Between a crate carrier's side rail and the moving track below it lies an open gap. Something must close most of it, yet let a stone that rides up on the track pass without damage.

- Datum: the rail's underside, and the rear face of the front crossbeam.
- The track's tread runs 79 mm below the underside.
- The part lies on the rail's inboard face. Six screw places sit 10 mm above the underside, from 45 to 1,195 mm rearward, every 230 mm; the screws are 4.8 mm with 15 mm washers.
- A side panel begins 45 mm above the underside, and the rear crossbeam starts at 1,222 mm.
- Two guide bars on the panel, 20 mm wide and centred 425 and 827 mm rearward, reach down to 20 mm above the underside. They stand from 1 to 11 mm inboard of the rail's face.
- A moving deck passes 11 mm inboard of the rail's face.
- Sun, mud, grape juice and frost.
- 40 a year, for both sides.

A steel strip would bend at the first stone and then drag on the track. A rubber strip swings aside and returns. EPDM stands sun, frost and juice. At 2 mm it hangs straight and, with washer and screw head, stays clear of the deck.

The strip is 1,190 × 69 mm. It reaches 50 mm below the rail, which leaves 29 mm over the tread, so the track doesn't rub it in normal running. Its top edge lies 19 mm above the underside, 1 mm below the guide bars and well below the panel. The length fits between the crossbeams with 25 mm free in front and 7 mm behind.

Six 5.5 mm holes take the screws, and their wide washers keep the rubber from pulling through. The corners are rounded by 8 mm, so they don't start to tear. Laser cutting from sheet needs no die for forty pieces.

The model, in CadQuery:

```python
"""Track skirt. x runs rearward from the strip's middle, 620 behind the front crossbeam's rear face; y is the height above the ground, with the rail's underside at 380."""

import cadquery as cq

CLEAR = {3: 3.4, 4: 4.5, 5: 5.5, 6: 6.6, 8: 9, 10: 11, 12: 13, 16: 17}  # clearance holes, ISO 273
SKIRT_T, SKIRT_L, SKIRT_FROM, SKIRT_TO, SKIRT_Z = 2, 1190, 330, 399, 390  # rubber closes most of the gap between rail and track, and gives way to stones
SKIRT_SCREWS = range(-575, 576, 230)


def make_track_skirt():
    return (
        cq.Workplane("XY", origin=(0, SKIRT_FROM, 0))
        .box(SKIRT_L, SKIRT_TO - SKIRT_FROM, SKIRT_T, centered=(True, False, False))
        .edges("|Z")
        .fillet(8)
        .faces(">Z")
        .workplane(origin=(0, 0, 0))
        .pushPoints([(x, SKIRT_Z) for x in SKIRT_SCREWS])
        .hole(CLEAR[5])
    )


result = make_track_skirt()
```
